This is the load-bearing half of a robot's upper arm, between the shoulder axis (datum, z along it) and a parallel elbow axis at x = 560 mm. A drive enters from +z: its 138 mm flange bears at z = 24, with a 98 mm pilot and eight M6 screws on a 125 mm circle, and it turns the arm with up to 459 N m between shoulder ears at z = ±55. A cover closes the underside at z = -12, with M6 screws at (-65, 0), (0, ±65), (130, ±55) and (250, ±51), two at (335, ±45) on z = -22, and 6 mm pins at (65, 60) and (190, -53). A separate ear joins at z = 55, with M8 at (328, ±42) and (384, ±40) and pins at (356, ±42). The elbow, 134 mm across and 106 mm wide, swings beyond. Its forearm folds 156 degrees toward -y and 120 toward +y, and just past the latter it meets a rubber stop, 15 mm across with an M6 stud, on the arm's +y flank at x = 397, z = 0. Cables pass inside; 40 a year.

Forty a year rules out a die, and a hollow arm from solid would be mostly chips, so it is sand cast in A356 and machined from both sides. The casting is open underneath: one core forms the inside and is well held, and the same opening lets cables be laid before the cover closes it. Walls are about 7 mm.

With its cover on, the shoulder end is a barrel 106 mm wide, which leaves 2 mm to each ear; the casting's share is 65 mm. The drive sits on a 14 mm wall, so M6 threads have more than two diameters of aluminium. At 459 N m the screw circle carries 459 / 0.0625 = 7.3 kN, or 0.9 kN a screw, which friction under the flange can hold.

Toward the elbow the casting ends in a round, scooped fork foot, which gives the folding forearm room. Cover and ear each get two pins of their own, since both hold the elbow's bearings in line. A rubber stop has an M6 thread on one flank.

CAD program (FreeCAD, mm):

```python
"""Link arm."""

import math
import FreeCAD as App
import Part
from FreeCAD import Vector

PITCH = {6: 1, 8: 1.25}
LEAD = 0.5  # lead-in chamfers
STOCK = 2.5  # on cast faces that are machined
DRAFT = 1.5
UP, DOWN = Vector(0, 0, 1), Vector(0, 0, -1)


def ring(pcd, count, start=0.0, centre=(0, 0)):
    """Points evenly spaced on a pitch circle."""
    turns = [math.radians(start + 360 * k / count) for k in range(count)]
    return [(centre[0] + pcd / 2 * math.cos(t), centre[1] + pcd / 2 * math.sin(t)) for t in turns]


def pairs(points):
    """Each point and its mirror image across the x axis."""
    return [(x, side * y) for x, y in points for side in ((1, -1) if y else (1,))]


UPPER_ARM = 560
WALL = 7  # castings
FORK, BARREL = 55, 53  # half widths of the two forks and of what turns in them
BUFFER_THREAD = 6
LINK_ROWS = ((0, 0, 79, -BARREL, BARREL, 12), (70, 0, 73, -BARREL, BARREL, 12), (170, 0, 66, -BARREL, 54, 10), (240, 0, 64, -55, 63, 9), (320, 0, 62, -66, 80, 9), (400, 0, 63, -85, 99, 10), (480, 0, 66, -100, 105, 11), (UPPER_ARM, 0, 68, -104, 106, 11))
A2_SEAT = 24
SEAM = ((266, -12.5), (310, -15.5), (360, -24), (420, -39), (485, -FORK))  # between link arm and link cover
SEAM_FLAT, SEAM_PAD = -12, -22
LINK_SCREWS, LINK_PAD_SCREWS, LINK_PINS = pairs([(-65, 0), (0, 65), (130, 55), (250, 51)]), pairs([(335, 45)]), [(65, 60), (190, -53)]
CROTCH, SCOOPS = 425, ((-90, 146), (-28, 2), (20, 0), (90, 32))  # across the link: y, and how far the foot of the fork falls back
EAR_ROOT = 295
LINK_EAR_BOLTS = pairs([(328, 42), (384, 40)])
LINK_EAR_PINS = pairs([(356, 42)])

GEAR_FLANGE = 138
GEAR_BOLTS = (125, 8, 6, 22.5)  # pitch circle, count, thread, first angle
MOTOR_BODY = 98


def rod(d, z0, z1, x=0, y=0):
    return Part.makeCylinder(d / 2, abs(z1 - z0), Vector(x, y, min(z0, z1)))


def block(x0, x1, y0, y1, z0, z1):
    return Part.makeBox(abs(x1 - x0), abs(y1 - y0), abs(z1 - z0), Vector(min(x0, x1), min(y0, y1), min(z0, z1)))


def spun(profile, origin, up=UP):
    """A solid of revolution from (diameter, z) corners."""
    corners = [Vector(d / 2, 0, z) for d, z in profile]
    solid = Part.Face(Part.makePolygon(corners + corners[:1])).revolve(Vector(0, 0, 0), UP, 360)
    solid.Placement = App.Placement(origin, App.Rotation(UP, up))
    return solid


def at(z, points):
    """Points of the xy plane, raised to z."""
    return [Vector(x, y, z) for x, y in points]


def drilled(points, up, d, sized, drill, depth):
    """Holes of diameter d "sized" deep, and of the drill's diameter under that, in a face that looks along "up"."""
    point = drill / 2 * math.tan(math.radians(31))
    wall = [(0, 0), (d, 0), (d, -sized), (drill, -sized), (drill, -depth), (0, -depth - point)]
    return [spun(wall, p, up) for p in points]


def reamed(points, up, d, depth):
    return drilled(points, up, d, depth - 1, round(d - 0.2, 1), depth)


def tapped(points, up, m, thread, through=False):
    """Threads "thread" deep with three pitches of drilled hole under them, or right through a wall of that thickness."""
    pitch = PITCH[m]
    return drilled(points, up, m, thread + 2 * pitch * through, round(m - pitch, 2), round(thread + (2 * through + 3) * pitch, 1))


def spline(points, start, end):
    """A cubic spline through points at the parameters 0, 1, 2.., with the given derivatives at its ends."""
    n = len(points) - 1
    first, last = points[0] + start * (1 / 3), points[-1] - end * (1 / 3)
    diagonal = [3.5] + [4.0] * (n - 3) + [3.5]
    poles = [p * 6 for p in points[1:-1]]
    poles[0] = poles[0] - first * 1.5
    poles[-1] = poles[-1] - last * 1.5
    for i in range(1, n - 1):
        poles[i] = poles[i] - poles[i - 1] * (1 / diagonal[i - 1])
        diagonal[i] -= 1 / diagonal[i - 1]
    poles[-1] = poles[-1] * (1 / diagonal[-1])
    for i in reversed(range(n - 2)):
        poles[i] = (poles[i] - poles[i + 1]) * (1 / diagonal[i])
    curve = Part.BSplineCurve()
    curve.buildFromPolesMultsKnots([points[0], first, *poles, last, points[-1]], [4] + [1] * (n - 1) + [4], [float(k) for k in range(n + 1)], False, 3)
    return curve.toShape()


def quarter(x, y, half, high, n):
    """A quarter of a cross-section at x, from its widest line to its crown. n: 2 is an ellipse, 10 nearly square. The flank leans in by the draft."""
    lean = math.tan(math.radians(DRAFT)) * abs(high) * min(n - 2, 1)
    turns = [k * math.pi / 800 for k in range(401)]
    rise = [math.sin(t) ** (2 / n) for t in turns]
    fine = [Vector(x, y + math.copysign(abs(half) - lean * r, half) * (math.cos(t) ** (2 / n) if r < 1 else 0), high * r) for t, r in zip(turns, rise)]
    run = [0.0]
    for a, b in zip(fine, fine[1:]):
        run.append(run[-1] + (b - a).Length)
    points = [fine[0]]
    for k in range(1, 14):
        s = run[-1] * k / 14
        i = sum(r <= s for r in run) - 1
        points.append(fine[i] + (fine[i + 1] - fine[i]) * ((s - run[i]) / (run[i + 1] - run[i])))
    points.append(fine[-1])
    start, end = Vector(0, -math.copysign(lean, half), high), Vector(0, -half, 0)
    return spline(points, start * (run[-1] / 14 / start.Length), end * (run[-1] / 14 / end.Length))


def evenly(rows, step=25):
    """Rows at even steps, on curves that pass through the given ones without overshoot."""
    gaps = [b[0] - a[0] for a, b in zip(rows, rows[1:])]
    rates = [[(v - u) / h for u, v in zip(a, b)] for a, b, h in zip(rows, rows[1:], gaps)]
    slopes = [rates[0], *([2 * p * q / (p + q) if p * q > 0 else 0 for p, q in zip(a, b)] for a, b in zip(rates, rates[1:])), rates[-1]]
    count, out = max(round(sum(gaps) / step), 14), []
    for i in range(count + 1):
        x = rows[0][0] + sum(gaps) * i / count
        k = min(sum(r[0] <= x for r in rows), len(gaps)) - 1
        t, h = (x - rows[k][0]) / gaps[k], gaps[k]
        out.append([(1 + 2 * t) * (1 - t) ** 2 * a + t * (1 - t) ** 2 * h * p + t * t * (3 - 2 * t) * b + t * t * (t - 1) * h * q for a, b, p, q in zip(rows[k], rows[k + 1], slopes[k], slopes[k + 1])])
    return out


def skin(rows, wall=0):
    """A smooth body along x through rows (x, middle y, half depth, lowest z, highest z, n), or the room inside its wall. Both ends turn round an axis along z."""
    rows = [(x, y, half - wall, z0 + wall, z1 - wall, n) for x, y, half, z0, z1, n in evenly(rows)]
    sections = [Part.Wire([quarter(x, y, side * half, high, n) for side, high in ((1, z1), (-1, z1), (-1, z0), (1, z0))]) for x, y, half, z0, z1, n in rows]
    trunk = Part.makeLoft(sections, True, False, False, 8)
    faces = [f for f in trunk.Faces if not isinstance(f.Surface, Part.Plane)]
    ends = sorted([f for f in trunk.Faces if isinstance(f.Surface, Part.Plane)], key=lambda f: f.CenterOfMass.x)
    for (x, y, *_), end, turn in zip((rows[0], rows[-1]), ends, (1, -1)):
        faces += [e.revolve(Vector(x, y, 0), Vector(0, 0, turn), 180) for e in end.Edges if e.CenterOfMass.y > y]
    sewn = Part.makeCompound(faces)
    sewn.sewShape()
    return Part.makeSolid(sewn.Shells[0])


def link_skin(wall=0):
    return skin(LINK_ROWS, wall)


def over_seam(lift, flat):
    """All that lies above the seam, which is lifted by "lift"; its straight part lies at "flat"."""
    curve = [(x, z + lift) for x, z in SEAM]
    seam = Part.BSplineCurve()
    seam.interpolate(Points=[Vector(x, -120, z) for x, z in curve], InitialTangent=Vector(1, 0, -0.02), FinalTangent=Vector(1, 0, -0.25))
    corners = [curve[-1], (SEAM[-1][0] + 20, curve[-1][1] - 5), (700, curve[-1][1] - 5), (700, 150), (-120, 150), (-120, flat), (SEAM[0][0] - 2, flat), curve[0]]
    rest = Part.makePolygon([Vector(x, -120, z) for x, z in corners])
    return Part.Face(Part.Wire([seam.toShape()] + rest.Edges)).extrude(Vector(0, 240, 0))


def fork_gap(grown=0):
    """The room between the ears: round at its foot, and scooped at both edges, where the forearm folds in."""
    def outline(y, shift):
        x, r = CROTCH + FORK - shift, FORK + grown
        foot = Part.Arc(Vector(x, y, r), Vector(x - r, y, 0), Vector(x, y, -r)).toShape()
        sides = Part.makePolygon([Vector(x, y, -r), Vector(660, y, -r), Vector(660, y, r), Vector(x, y, r)])
        return Part.Wire([foot] + sides.Edges)

    return Part.makeLoft([outline(y + 0.6 * grown * (y < 0), shift) for y, shift in SCOOPS], True, True)


def past_crotch(start, z0, z1):
    """All that lies further out than "start" from the foot of the fork."""
    outlines = []
    for y, shift in SCOOPS:
        x = CROTCH + start - shift
        outlines.append(Part.makePolygon([Vector(x, y, z0), Vector(660, y, z0), Vector(660, y, z1), Vector(x, y, z1), Vector(x, y, z0)]))
    return Part.makeLoft(outlines, True, True)


def link_bosses(z0, z1):
    return [rod(20, z0, z1, *p) for p in LINK_SCREWS + LINK_PINS]


def link_pads(z0, z1, web_z):
    """Bosses in the curved part of the seam, tied to the wall."""
    return [s for x, y in LINK_PAD_SCREWS for s in (rod(17, z0, z1, x, y), block(x - 5, x + 5, y, 1.5 * y, *web_z))]


def link_arm_room():
    solid = [
        rod(156, A2_SEAT - 14, 70),
        fork_gap(WALL),
        block(EAR_ROOT - 9, 700, -100, 100, FORK - WALL - 1, 150),
        *link_bosses(SEAM_FLAT - STOCK, 70),
        *link_pads(SEAM_PAD - STOCK, 70, (SEAM_PAD + 5, 70)),
        *(block(LINK_EAR_BOLTS[0][0] - 12, CROTCH + 20, side * 32, side * 80, FORK - 24, 70) for side in (1, -1)),
    ]
    room = link_skin(WALL).common(block(-100, CROTCH + 30, -100, 100, -150, 150)).cut(solid)
    return max(room.Solids, key=lambda s: s.Volume)


def link_arm_outside():
    return link_skin().common(over_seam(0.5, SEAM_FLAT - STOCK)).common(block(-100, CROTCH + FORK - 18, -100, 100, -150, 150))


def link_arm_clear():
    """The fork, with the two tips of its foot blunted."""
    return fork_gap().fuse([past_crotch(FORK - 21, 0, 110), block(CROTCH + 14, 660, -90, 90, -70, -10)])


def seam_pads():
    """Flat lands for the two screws in the curved part of the seam."""
    return [rod(17, SEAM_PAD - STOCK, SEAM_PAD + 12, *p) for p in LINK_PAD_SCREWS]


LINK_ARM_CUTS = [
    # seam
    [block(-100, SEAM[0][0] + 2, -100, 100, SEAM_FLAT - 20, SEAM_FLAT)],
    # screw pads
    [rod(18, SEAM_PAD - 4, SEAM_PAD, *p) for p in LINK_PAD_SCREWS],
    # cover screws
    tapped(at(SEAM_FLAT, LINK_SCREWS), DOWN, 6, 14),
    # cover screws in the pads
    tapped(at(SEAM_PAD, LINK_PAD_SCREWS), DOWN, 6, 14),
    # cover pins
    reamed(at(SEAM_FLAT, LINK_PINS), DOWN, 6, 12),
    # A2 recess
    [rod(GEAR_FLANGE + 2, A2_SEAT, BARREL + 1)],
    # A2 motor pilot
    [spun([(0, -15), (MOTOR_BODY, -15), (MOTOR_BODY, -LEAD), (MOTOR_BODY + 2 * LEAD, 0), (MOTOR_BODY + 2 * LEAD, 0.01), (0, 0.01)], Vector(0, 0, A2_SEAT))],
    # A2 drive screws
    tapped(at(A2_SEAT, ring(GEAR_BOLTS[0], GEAR_BOLTS[1], GEAR_BOLTS[3])), UP, GEAR_BOLTS[2], 14, through=True),
    # ear joint
    [block(EAR_ROOT - 1, 510, -90, 90, FORK, FORK + 50)],
    # ear bolts
    tapped(at(FORK, LINK_EAR_BOLTS), UP, 8, 15),
    # ear pins
    reamed(at(FORK, LINK_EAR_PINS), UP, 6, 12),
    # A3 buffer; the scoop on the other side is bare
    tapped([Vector(397, 62.9, 0)], Vector(0, 1, 0), BUFFER_THREAD, WALL + 1, through=True),
]

piece = link_arm_outside().cut(link_arm_clear()).cut(link_arm_room()).fuse(seam_pads())
for cut in LINK_ARM_CUTS:
    piece = piece.cut(cut)

result = piece.removeSplitter()
Part.show(result)
```
